- Job: the climbing side of a folding step ladder. It carries four steps and gives the user a handhold above the top one, which is 960 mm up.
- Datum: the point where a leg's axis meets the floor. The legs lean back 23 degrees.
- Steps: 380 mm wide, with 16.5 mm each side for spacers and linkage. Their pivots are 223, 463, 703 and 943 mm above the floor, on the legs' axes. Each pin has a 10 mm shoulder entering from inside and a 6 mm tail coming out.
- Rear legs: they hinge 527 mm behind the datum and 1,047 mm up, in brackets that put the hinge 38 mm under this frame's axis.
- End caps, spacers and brackets all fit a 25 mm round section. The caps are 29.5 mm across with a 4 mm edge radius and 5.5 mm of sole and steel washer under the tube, so the tube starts 10.4 mm up each leg from the datum. Each bracket has two 5 mm rivets through the handrail, one square above the hinge and one 28 mm further up.
- Load: bending of 107 N·m in each leg at the third pivot, with a 120 kg user over that pivot, midway across.
- Indoors, often damp. 60,000 a year.

The hinge lies 77 mm behind the line of the legs, but the brackets reach only 38 mm. So the frame itself has to lean back above the top step. One length of tube does it all: up one leg, a 27 degree bend 1,103 mm along it, across the top and down again. The leaning part is also the handrail, and its top is 1,160 mm above the floor.

S355 tube with a 1.2 mm wall has a section modulus of 510 mm³, so 107 N·m gives 210 MPa against 355. All four bends share a 70 mm radius, 2.8 times the diameter, so one set of bending tools serves.

The inner wall has 10.4 mm holes for the shoulders and the outer wall 6.4 mm holes for the tails, so each shoulder can seat inside the outer wall. The pivot holes are in the sides of the legs, near the bending axis. Two 5.4 mm holes on each side take the bracket's rivets. Powder coat protects the tube.

The part in FreeCAD (millimetres):

```python
"""Front frame. The origin is midway between the two legs' datums, but z runs up the legs, 23 degrees from upright."""

import FreeCAD as App
import Part
from FreeCAD import Vector
from math import cos, radians, sin, tan

HEIGHT = 1160
TUBE = 25
FRONT_R = 70
FRONT_WALL = 1.2
LEG_Y = 219  # middle to a leg's axis
FRONT_LEAN = 23
KNEE, KNEE_BEND = 1103, 27  # up the front leg, where the handrail leans back
HINGE_ALONG = 94
TREADS, RISE = 4, 240
PIVOT_DROP = 17
BRACKET_PITCH = 28
FOOT_D = 29.5
FOOT_R = 4
FOOT_SOLE = 5.5
PIVOT_HOLE = 10.4
HOLE = 6.4
SMALL_HOLE = 5.4
LEG_COS = cos(radians(FRONT_LEAN))
PIVOTS = [(k * RISE - PIVOT_DROP) / LEG_COS for k in range(1, TREADS + 1)]
FOOT_AT = (FOOT_R + (FOOT_D / 2 - FOOT_R) * sin(radians(FRONT_LEAN))) / LEG_COS - FOOT_R + FOOT_SOLE
BEND_SIN, BEND_COS = sin(radians(KNEE_BEND)), cos(radians(KNEE_BEND))
RAIL_NORMAL = Vector(BEND_COS, 0, -BEND_SIN)
RAIL_L = (HEIGHT - TUBE / 2 - KNEE * LEG_COS) / cos(radians(FRONT_LEAN + KNEE_BEND))
SIDES = (-1, 1)


def both_legs(side_view):
    """The corners of a U, from one leg's corners in the middle plane."""
    return [Vector(x, -LEG_Y, z) for x, z in side_view] + [Vector(x, LEG_Y, z) for x, z in side_view[::-1]]


def rounded_path(points, radius):
    """An open wire through the points, with an arc at each corner."""
    edges = []
    start = points[0]
    for before, corner, after in zip(points, points[1:], points[2:]):
        back = (before - corner).normalize()
        ahead = (after - corner).normalize()
        inward = (back + ahead).normalize()
        half = back.getAngle(ahead) / 2
        arc_start = corner + back * (radius / tan(half))
        arc_middle = corner + inward * (radius / sin(half) - radius)
        arc_end = corner + ahead * (radius / tan(half))
        edges.append(Part.makeLine(start, arc_start))
        edges.append(Part.Arc(arc_start, arc_middle, arc_end).toShape())
        start = arc_end
    edges.append(Part.makeLine(start, points[-1]))
    return Part.Wire(edges)


corners = both_legs([(0, FOOT_AT), (0, KNEE), (RAIL_L * BEND_SIN, KNEE + RAIL_L * BEND_COS)])
path = rounded_path(corners, FRONT_R)

# solid sweeps, not Frenet, with right corners
outer, inner = [
    path.makePipeShell([Part.Wire(Part.makeCircle(r, corners[0]))], True, False, 1)
    for r in (TUBE / 2, TUBE / 2 - FRONT_WALL)
]
frame = outer.cut(inner)

holes = []

# the inner wall takes a rivet's shoulder, the outer its tail
for s in SIDES:
    for way, d in ((-s, PIVOT_HOLE), (s, HOLE)):
        for z in PIVOTS:
            holes.append(Part.makeCylinder(d / 2, TUBE, Vector(0, s * LEG_Y, z), Vector(0, way, 0)))

# hinge bracket holes, through both walls of the handrail
for s in SIDES:
    for along in (HINGE_ALONG, HINGE_ALONG + BRACKET_PITCH):
        centre = Vector(along * BEND_SIN, s * LEG_Y, KNEE + along * BEND_COS)
        holes.append(Part.makeCylinder(SMALL_HOLE / 2, 2 * TUBE, centre - RAIL_NORMAL * TUBE, RAIL_NORMAL))

result = frame.cut(holes)
Part.show(result)
```
